Needed: the spindle of a hand coffee mill, 50,000 a year. It carries the cone burr at its foot, takes the crank at its top and hangs on a nut that sets the grind.

Heights from its lower end, at the middle setting:
- 0 to 12: a plastic insert inside the cone, with a 10.05 mm hexagon socket 5 high, then a 6.1 mm bore that should grip.
- 26.1 to 57.1: a brass bush, 6.03 mm bore. The spindle is passed up through it.
- 62.1 to 68.1: the nut's M6 × 1 thread.
- From 71.2 up: a locking washer and the crank, 3.9 mm together, clamped down on a shoulder. Their holes are 6.1 mm with flats 3.7 apart. A cap nut, tapped M6 × 7.7 deep, goes on top.

The spindle moves up 1 mm and down 1.5 mm from here; no thread may enter the bush. Loads: 2 Nm from the crank, 150 N pulling down on the cone, 30 N sideways at 106. Coffee oil and damp.

Everything is stepped so that it passes the bush from below, and only the foot is wide. I head the foot cold from 304 stainless, roll the thread and mill the flats. Cold working brings the steel to class A2-70, with a yield of 450 MPa.

The 10 mm hexagon, 5 high, drives the insert, and a 6.2 mm seat above it grips the 6.1 mm bore. The journal is 5.95 mm, for 0.08 mm of play. The thread starts at 59.5. At the coarsest setting the bush reaches 58.6, so the thread stays out.

The flats are 3.6 mm apart and 9.3 long; the shoulder at their foot takes the clamping. The total length of 80.5 mm leaves 5.4 mm of thread for the cap nut.

The flats are the weakest section. 30 N × 35 mm bends them to about 130 MPa and 2 Nm twists them to about 160, or some 300 MPa combined.

CAD program (OpenSCAD, mm):

```openscad
// Shaft.

$fn = 96;

INSERT_H = 12;
THREAD_D = 6;
THREAD_L = 21;
SHAFT_D = 5.95;  // the journal fills the bush at every setting
SHAFT_L = 80.5;
SEAT_D = 6.2;
HEX_AF = 10;
HEX_H = 5;
FLATS_AF = 3.6;
FLATS_L = 9.3;
HEAD = [[0, 0], [0.59 * HEX_AF, 0], [0.59 * HEX_AF, HEX_H - 0.7], [0.47 * HEX_AF, HEX_H]];
eps = 0.01;

module hexagon(across, r) {
    offset(r = r)
        offset(delta = -r)
            circle(d = across / cos(30), $fn = 6);
}

// hexagon head under a round seat, as high as the cone insert
module head() {
    intersection() {
        rotate_extrude()
            polygon(concat(HEAD, [[0, HEX_H]]));
        translate([0, 0, -eps])
            linear_extrude(HEX_H + 2 * eps)
                hexagon(HEX_AF, 0.5);
    }
    cylinder(d = SEAT_D, h = INSERT_H);
}

module journal() {
    cylinder(d = SHAFT_D, h = SHAFT_L - THREAD_L + eps);
}

module thread(chamfer = 0.5) {
    r = THREAD_D / 2;
    difference() {
        translate([0, 0, SHAFT_L - THREAD_L])
            rotate_extrude()
                polygon([
                    [0, 0],
                    [r, 0],
                    [r, THREAD_L - chamfer],
                    [r - chamfer, THREAD_L],
                    [0, THREAD_L]
                ]);
        // flats for the crank and the locking washer
        for (side = [-1, 1])
            translate([0, side * (FLATS_AF / 2 + 1), SHAFT_L - FLATS_L / 2 + eps / 2])
                cube([THREAD_D + 2 * eps, 2, FLATS_L + eps], center = true);
    }
}

union() {
    head();
    journal();
    thread();
}
```
